A spring-loaded piston in a boost actuator works a turbocharger's bypass valve through this rod. Distances start at the piston's pressure-side face, where a rubber diaphragm lies flat.

- Piston: 1.5 mm steel with an 8.14 mm hole. Its middle, 22 mm across, is raised 2.5 mm away from the diaphragm. The joint is permanent.
- Guide: a 9 mm hole at 59 to 60.5 mm. The rod slides 10.6 mm through it and tilts slightly.
- End link: 5/16-24 UNF thread, 26 mm deep from its mouth at 180.5 mm. Its pin centre is at 245 mm.
- A jam nut 4.8 mm high locks the link, whose place on the thread sets the opening pressure.
- Pull 317 N; push up to 520 N if the valve sticks.
- Road spray outside the can. 20,000 a year.

A long pin with a head and a thread is a cold-heading job: C10C wire, headed at one end, with the thread rolled and then zinc plated. The mild steel also welds well to the piston.

The head is 13 mm across and 2.5 mm thick, so it sits within the piston's raised middle and ends flush. Nothing stands proud to wear the diaphragm.

The rod is 200 mm long and 7.94 mm thick, the thread's own size. It enters the link by 19.5 mm, with 6.5 mm of thread to spare. The thread is 64 mm long, which leaves room for nut and setting, yet it starts at 136 mm, so only plain rod ever runs in the guide.

Strength is ample: even at the thread's 6.6 mm core, over 245 mm, it buckles at about 3.2 kN against a push of 520 N.

The model, in CadQuery:

```python
"""Rod. The piston's pressure-side face lies at Z = -64.5, and the threaded end points to +Z."""

import cadquery as cq

ROD_D = 7.94
ROD_END = 135.5
PISTON_Z = -64.5
ROD_HEAD_D, ROD_HEAD_H = 13, 2.5

head = (
    cq.Workplane("XY", origin=(0, 0, PISTON_Z))
    .circle(ROD_HEAD_D / 2)
    .extrude(ROD_HEAD_H)
    .faces("<Z")
    .edges()
    .fillet(0.5)
)

body = (
    head.faces(">Z")
    .workplane()
    .circle(ROD_D / 2)
    .extrude(ROD_END - PISTON_Z - ROD_HEAD_H)
    .faces(">Z")
    .edges()
    .chamfer(0.7)
)

result = body
```
